- Front half of a desk figure's body, with thread reels in its chest. 30,000 a year.
- Datum: the upright axis at the body's underside; sizes in mm.
- Back half: meets at the axis plane, 54 high, with a 1.2 lip. Four screws from behind at ±18, heights 19.5 and 36, joint faces 12 forward.
- Pivots: 14 journals at underside and top; 10 journals at height 26.5, ending ±39.8. Flanges 21 and 17 across start 3.2 inside, over 1.4 of felt. The base below and the head above bear on flats 23 across.
- Arm stop at 25° down: a nose of radius 11.3, spanning 28°. Load: 10 N at 56.6.
- Lid: rim 51 × 32, leaning back 18°, lower edge 42.5 forward and 14 up. Pin 2 × 13, knurled 0.09 proud over its middle 5, at 44.8 forward, 11.4 up, between lugs 7.6 apart. Opens 108° on two heels 7 long.
- Reel spindle: journals 3.6, at ±20 to 23.3; 36 forward, 31 up. Pulls out forwards. Reels 16 across.
- Lid catch: root 11 × 1.4, underside 47.9 up. Slides in from the front and is glued.

Nearly every neighbour arrives from the front or the back, so this is one ABS moulding that opens along that line, with 1.8 mm walls. The hinge pin's bore runs across it, and needs a side core.

The chest is a tray whose floor lies 24.5 mm forward. The spindle's axis is then about level with the chest face, and the reels stand half out for fingers to grip. Two forks hold it. Each prong is 2.5 mm thick, with a 0.5 mm barb about 12.9 mm from its root: 3 × 2.5 × 0.5 / (2 × 12.9²) = 1.1% strain. Windows in the floor let the core form the barbs, so they need no slide.

Half bores close over the pivots, and ramps lead their felts in. The arm's 566 N·mm meets a stop block at about 10 mm radius, so 57 N.

A knuckle 7.2 mm wide grips the hinge pin's knurl in a 1.99 mm bore. Slots beside it take the lid's heels and stop it flat. A sleeve above the tray takes the catch's root with 0.04 mm to spare at its back end, so glue behind the flare must hold it. The sleeve flares 3.5° to limit the catch's lift.

The model, in FreeCAD:

```python
"""Torso front."""

import FreeCAD as App
import Part
from FreeCAD import Vector
from math import cos, hypot, radians, sin, tan

WALL = 1.8
THIN = 1.5  # the tray's walls and floor
DRAFT, ROOT_R = 1, 0.5
PLAY = 0.2  # on the diameter of a moulded bearing
LIP_HIGH, LIP_PLAY = 1.2, 0.1  # step joint between two shells
LEAD = 0.4  # lead-in chamfers
SCREW_D = 2.3
PILOT_D = 1.8
BOSS_D = 5
THRUST_R = 11.5
PIVOT_D = 14
PEG_D = 10
FLANGE_RIM = 3.5
NOSE_R, NOSE_HALF = 11.3, 14  # the shoulder peg's stop: a sector, and half its angle
TORSO_HIGH = 54
FRONT_ROWS = [(0, 39.3, 0, TORSO_HIGH, 21), (9, 38.6, 0.4, 53.75, 20.6), (18, 35.8, 1.6, 52.8, 18.6), (27, 31.2, 4.6, 50, 15), (35.5, 28, 9, 45.6, 12.2), (44, 26.8, 12.6, 43, 11)]
SHOULDER_Z, SHOULDER_X, SHOULDER_R = 26.5, 39.8, 13.4
ARM_DOWN, ARM_UP = 25, 59  # from level: the hands pass over the toes and stop short of the ears
TORSO_SCREWS = [(x, z) for x in (-18, 18) for z in (19.5, 36)]
TORSO_JOINT_Y = -12
CHEST_Y, CHEST_Z, CHEST_TILT = -42.5, 14, 18  # lower edge of the lid's rim
COVER_WIDE, COVER_HIGH, COVER_CORNER = 51, 32, 9
CHEST_TOP_Z = CHEST_Z + COVER_HIGH * cos(radians(CHEST_TILT))
COVER_HINGE_V = -3.2
COVER_HINGE_W = 1.4
COVER_LUG_R = 2.6
HEEL_LONG, HEEL_BACK = 7, 2  # from the pin to the tips and to the faces of the lid's heels
TRAY_Y = -24.5
SPINDLE_Y = -36
SPINDLE_Z = 31
SPINDLE_LONG = 46.6
JOURNAL_D = 3.6
PRONG_X, PRONG_THICK, PRONG_BARB, BARB_AT = (20, 22.2), 2.5, 0.5, (0.65, 1.35)  # each fork has two springy prongs
CATCH_Z = 47.9
CATCH_THICK = 1.4
CATCH_NECK = 11
CATCH_ROOT_Y = -26
CATCH_BACK_Y = -20.5
CATCH_PLATE_Y = -35
CATCH_LIFT = 3.5  # the angle through which it can bend in its sleeve
HINGE_PIN_D = 2
KNUCKLE_WIDE = 7.2
LUG_THICK = 2.8
HINGE_GRIP = 0.01
HINGE_WIDE = KNUCKLE_WIDE + 2 * (PLAY + LUG_THICK)
FRONT = App.Placement(Vector(0, 0, 0), App.Rotation(Vector(1, 0, 0), 90))  # x to the robot's left, y up, z forward
SIDE = App.Placement(Vector(0, 0, 0), App.Rotation(Vector(1, 1, 1), 120))  # x to the back, y up, z to the left
CHEST = App.Placement(Vector(0, CHEST_Y, CHEST_Z), App.Rotation(Vector(1, 0, 0), 90 - CHEST_TILT))


def at(x, y, z, turn=0):
    """A place, turned about y."""
    return App.Placement(Vector(x, y, z), App.Rotation(Vector(0, 1, 0), turn))


def placed(shape, place):
    return shape.transformed(place.toMatrix())


def lean(depth, angle=DRAFT):
    return abs(depth) * tan(radians(angle))


def outline(points, depth=0):
    """A closed outline through (u, v) or (u, v, corner radius)."""
    corners = []
    for k, (u, v, *radius) in enumerate(points):
        corner = Vector(u, v, depth)
        if not radius:
            corners.append([corner])
            continue
        r = radius[0]
        u0, v0 = points[k - 1][:2]
        u1, v1 = points[(k + 1) % len(points)][:2]
        before = (Vector(u0, v0, depth) - corner).normalize()
        after = (Vector(u1, v1, depth) - corner).normalize()
        half = before.getAngle(after) / 2
        middle = corner + (before + after).normalize() * (r / sin(half) - r)
        corners.append([corner + before * (r / tan(half)), middle, corner + after * (r / tan(half))])
    edges = []
    for k, corner in enumerate(corners):
        edges.append(Part.makeLine(corners[k - 1][-1], corner[0]))
        if len(corner) == 3:
            edges.append(Part.Arc(*corner).toShape())
    return Part.Wire(edges)


def arched(points, middle):
    """A polyline through (u, v), closed by an arc through the middle point."""
    points = [Vector(u, v, 0) for u, v in points]
    arc = Part.Arc(points[-1], Vector(middle[0], middle[1], 0), points[0]).toShape()
    return Part.Wire(Part.makePolygon(points).Edges + [arc])


def sector(r, start, end):
    """From +y towards +x, in degrees."""
    points = [(r * sin(radians(angle)), r * cos(radians(angle))) for angle in (start, (start + end) / 2, end)]
    return arched([points[0], (0, 0), points[2]], points[1])


def turned(points):
    """An outline of (radius, z), revolved about z."""
    return placed(Part.Face(outline(points)), FRONT).revolve(Vector(0, 0, 0), Vector(0, 0, 1), 360)


def pin(d, root, tip, draft=0.6):
    """A drafted boss or cored hole along z, d across at its tip."""
    return turned([(0, root), (d / 2 + lean(tip - root, draft), root), (d / 2, tip), (0, tip)])


def pilot(mouth, floor):
    """The hole for a thread-forming screw, with its lead-in."""
    return turned([(0, mouth), (SCREW_D / 2 + 0.1, mouth), (PILOT_D / 2, mouth + LEAD), (PILOT_D / 2 - lean(floor - mouth, 0.55), floor), (0, floor)])


def prism(profile, root, tip, plane):
    solid = Part.Face(profile).extrude(Vector(0, 0, tip - root))
    return placed(solid, plane * at(0, 0, root))


def block(u, v, w, draft=DRAFT):
    """Drafted, seen from the front. u and v: from and to across; w: root and tip."""
    sections = []
    for depth in w:
        s = lean(depth - w[0], draft)
        sections.append(outline([(u[0] + s, v[0] + s), (u[1] - s, v[0] + s), (u[1] - s, v[1] - s), (u[0] + s, v[1] - s)], depth))
    return placed(Part.makeLoft(sections, True, True), FRONT)


def about(middle, size):
    return middle - size / 2, middle + size / 2


def side_of(plane, root=0):
    return placed(Part.makeBox(300, 300, 150, Vector(-150, -150, root)), plane)


def rounded_frame(wide, z, corner, depth):
    x = wide / 2
    return outline([(x, z[0], corner), (x, z[1], corner), (-x, z[1], corner), (-x, z[0], corner)], depth)


def torso_half(rows, inset):
    """Flows from the seam to the chest."""
    sections = []
    for k, (out, half, low, high, corner) in enumerate(rows):
        before, after = rows[max(k - 1, 0)], rows[min(k + 1, len(rows) - 1)]
        side, under, over = (inset * hypot(1, (after[i] - before[i]) / (after[0] - before[0]) * bool(k)) for i in (1, 2, 3))
        sections.append(rounded_frame(2 * (half - side), (low + under, high - over), corner - inset, out))
    return placed(Part.makeLoft(sections, True, False, False, 8), FRONT)


def shoulder_boss(inset):
    end = SHOULDER_X - inset
    return turned([(0, 31), (SHOULDER_R + 2.6 - inset, 31), (SHOULDER_R - inset, end - 0.3), (PEG_D / 2 - 1, end), (0, end)])


def chest_outline(grow, depth):
    """The lid's rim seen from the front."""
    return rounded_frame(COVER_WIDE + 2 * grow, (CHEST_Z - grow, CHEST_TOP_Z + grow), COVER_CORNER + grow, depth)


def tray(inset):
    """The recess behind the chest lid."""
    root, tip = 46, -TRAY_Y - inset
    grow = inset - THIN + 0.4
    sections = [chest_outline(grow, root), chest_outline(grow - lean(tip - root), tip)]
    return placed(Part.makeLoft(sections, True, True), FRONT)


def torso_skin(inset=0.0):
    bosses = [placed(shoulder_boss(inset), at(0, 0, SHOULDER_Z, side * 90)).common(side_of(FRONT)) for side in (-1, 1)]
    skin = torso_half(FRONT_ROWS, inset).fuse(bosses).removeSplitter()
    return skin.cut(side_of(CHEST, -2 * inset))


def step_joint():
    """The rebate along the seam."""
    seam = [face for face in torso_skin(WALL / 2 - LIP_PLAY / 2).Faces if face.BoundBox.YMin > -0.1]
    return [face.extrude(Vector(0, -LIP_HIGH - 0.1, 0)) for face in seam]


def hinge_hole(d, y, z):
    return Part.makeCylinder(d / 2, HINGE_WIDE + 2, Vector(-HINGE_WIDE / 2 - 1, y, z), Vector(1, 0, 0))


def pivot_bores():
    return [
        Part.makeCylinder((PIVOT_D + PLAY) / 2, TORSO_HIGH + 2, Vector(0, 0, -1)),
        Part.makeCylinder((PEG_D + PLAY) / 2, 2 * SHOULDER_X + 2, Vector(-SHOULDER_X - 1, 0, SHOULDER_Z), Vector(1, 0, 0)),
    ]


def arm_stops(angle):
    """Two blocks with radial faces, which the pegs' noses meet."""
    top = SHOULDER_Z + NOSE_R * cos(radians(angle + NOSE_HALF)) + 0.3
    rim = Part.makeCylinder(PEG_D / 2 + FLANGE_RIM + 0.3, 2 * SHOULDER_X, Vector(-SHOULDER_X, 0, SHOULDER_Z), Vector(1, 0, 0))
    swing = prism(sector(NOSE_R + 3, -ARM_DOWN - NOSE_HALF, ARM_UP + NOSE_HALF), -SHOULDER_X, SHOULDER_X, SIDE)
    swing = placed(swing, at(0, 0, SHOULDER_Z))
    return [block(about(side * (SHOULDER_X - 3.3), 4.6), (top - 2.3, top), (22, 5)).cut(rim).cut(swing) for side in (-1, 1)]


UPRIGHT_SEATS = [at(0, 0, 0), at(0, 0, TORSO_HIGH, 180)]
SHOULDER_SEATS = [at(side * SHOULDER_X, 0, SHOULDER_Z, -side * 90) for side in (1, -1)]


def thrust_lands(r, face):
    """Half discs at waist and neck, flat but for the draft, so that torso and head don't rock."""
    reach = -(r + 1)
    land = pin(2 * r, face, face + 1.4, 0)
    land = land.common(prism(outline([(0, face), (reach, face + lean(reach, 0.6)), (reach, face + 2), (0, face + 2)]), -r - 1, r + 1, SIDE))
    return [placed(land, seat) for seat in UPRIGHT_SEATS]


def felt_ramps():
    """They lead the washers in as the halves close."""
    low, high = WALL / 2 + 0.05, WALL + 0.3
    front = [(1, low), (-LIP_HIGH - 0.1, low), (-LIP_HIGH - 2.6, high), (1, high)]
    return [placed(prism(outline(front), *about(0, d + 2 * FLANGE_RIM), SIDE), seat)
            for seats, d in ((UPRIGHT_SEATS, PIVOT_D), (SHOULDER_SEATS, PEG_D)) for seat in seats]


COVER_HINGE = CHEST.multVec(Vector(0, COVER_HINGE_V, COVER_HINGE_W))


def chest_knuckle():
    y, z, r = COVER_HINGE.y, COVER_HINGE.z, COVER_LUG_R - 0.15
    profile = arched([(y, z - r), (y + 10, z - r - 0.15), (y + 10, z + r), (CHEST_Y + 1, z + r + 0.05), (y, z + r)], (y - r, z))
    return prism(profile, -KNUCKLE_WIDE / 2, KNUCKLE_WIDE / 2, SIDE)


HEEL_END_Y = COVER_HINGE.y + HEEL_LONG + 0.5


def heel_slots():
    """The lid's heels swing into them, and come up flat against their roofs."""
    roof = COVER_HINGE.z + HEEL_BACK + lean(HEEL_LONG, 0.55)
    return [block(sorted((side * KNUCKLE_WIDE / 2, side * (HINGE_WIDE / 2 + 0.3))), (4, roof), (-COVER_HINGE.y, -HEEL_END_Y), 0.55)
            for side in (-1, 1)]


FORK_LONG = TRAY_Y - SPINDLE_Y


def fork_windows(past):
    """Through the tray's floor and between the prongs, to so far past the spindle's axis."""
    root = -TRAY_Y - THIN - 0.2
    wide = JOURNAL_D + PLAY + 2 * lean(root + SPINDLE_Y, 0.55)
    return [block(sorted((side * (PRONG_X[0] - 0.2), side * (PRONG_X[1] + 0.2))), about(SPINDLE_Z, wide), (root, past - SPINDLE_Y), 0.55)
            for side in (-1, 1)]


def spindle_forks():
    """The spindle's journals snap past two barbs, and stop on a rib beside them."""
    r = JOURNAL_D / 2
    throat, back = r - PRONG_BARB, r + PRONG_THICK + lean(FORK_LONG)
    prong = [(FORK_LONG + 0.2, r), (-BARB_AT[0], r), (-BARB_AT[1], throat), (-BARB_AT[1] - 0.2, throat), (-3.2, r + 0.3), (-3.2, r + PRONG_THICK, ROOT_R),
             (FORK_LONG, back, 1), (FORK_LONG, back + 1.2), (FORK_LONG + 0.2, back + 1.2)]
    forks = []
    for side in (-1, 1):
        for way in (-1, 1):
            profile = outline([(SPINDLE_Y + y, SPINDLE_Z + way * z, *corner) for y, z, *corner in prong])
            fork = block(sorted(side * x for x in PRONG_X), about(SPINDLE_Z, 13), (-TRAY_Y, 4 - SPINDLE_Y), 0.52)
            forks.append(fork.common(prism(profile, -SPINDLE_LONG / 2, SPINDLE_LONG / 2, SIDE)))
        forks.append(block(sorted((side * (PRONG_X[1] - 0.2), side * (COVER_WIDE / 2 - 0.5))), about(SPINDLE_Z, JOURNAL_D - 0.8), (-TRAY_Y, -SPINDLE_Y - r - 0.05), 0.55))
    return forks


def catch_slot():
    """The catch's root is glued into it. It flares upwards so that the leaf can lift, but no further than it bears."""
    top, mouth = CATCH_Z + CATCH_THICK, -36
    flare = outline([(CATCH_ROOT_Y, top - 0.5), (CATCH_ROOT_Y, top + 0.05), (mouth, top + 0.05 + lean(mouth - CATCH_ROOT_Y, CATCH_LIFT)), (mouth, top - 0.5)])
    slot = block(about(0, CATCH_NECK + 0.5), about(CATCH_Z + CATCH_THICK / 2, CATCH_THICK + 0.36), (-mouth, -CATCH_BACK_Y), 0.6)
    above = block(about(0, CATCH_NECK + 0.5), about(top, 6), (-mouth, -CATCH_BACK_Y), 0.6)
    return slot.fuse(above.common(prism(flare, *about(0, CATCH_NECK + 1), SIDE))).removeSplitter()


def catch_sleeve():
    return block(about(0, CATCH_NECK + 3.2), (CATCH_Z - 1.9, CATCH_Z + CATCH_THICK + 2.2), (22, -CATCH_PLATE_Y - 0.35))


def chest_pockets():
    """They core out the knuckle's root and the catch's bed from inside."""
    return [
        block(about(0, KNUCKLE_WIDE - 2.6), (COVER_HINGE.z - 0.9, CHEST_Z - 0.4), (33, -COVER_HINGE.y - 3.4)),
        block(about(0, CATCH_NECK), (CHEST_TOP_Z, CATCH_Z - 1.3), (-CATCH_BACK_Y - 1, 30.4)),
    ]


floor = -TRAY_Y - THIN

room = torso_skin(WALL)
room = room.cut(tray(THIN))
room = room.cut(arm_stops(ARM_DOWN))
room = room.cut(block(about(0, HINGE_WIDE + 3.4), (8, CHEST_Z + 0.5), (44, -HEEL_END_Y - 1.3)))
room = room.cut(block(about(0, CATCH_NECK + 3), (CHEST_TOP_Z - 1.3, CATCH_Z + CATCH_THICK + 2), (34, -CATCH_BACK_Y)))

part = torso_skin()
part = part.fuse(thrust_lands(THRUST_R, 0))
part = part.fuse(chest_knuckle())
part = part.fuse(catch_sleeve())
part = part.cut(room)
part = part.cut(chest_pockets())
part = part.cut(step_joint())
part = part.cut(felt_ramps())
part = part.cut(thrust_lands(THRUST_R - 0.6, WALL - 0.05))
part = part.cut(tray(0))
part = part.cut(heel_slots())
part = part.fuse(spindle_forks())
part = part.cut(fork_windows(BARB_AT[0]))
screws = [FRONT * at(x, z, 0) for x, z in TORSO_SCREWS]
part = part.fuse([placed(pin(BOSS_D, floor, -TORSO_JOINT_Y), screw) for screw in screws])
part = part.cut([placed(pilot(-TORSO_JOINT_Y, floor), screw) for screw in screws])
part = part.cut(pivot_bores())
part = part.cut(hinge_hole(HINGE_PIN_D - HINGE_GRIP, COVER_HINGE.y, COVER_HINGE.z))
part = part.cut(catch_slot())

result = part.removeSplitter()
Part.show(result)
```
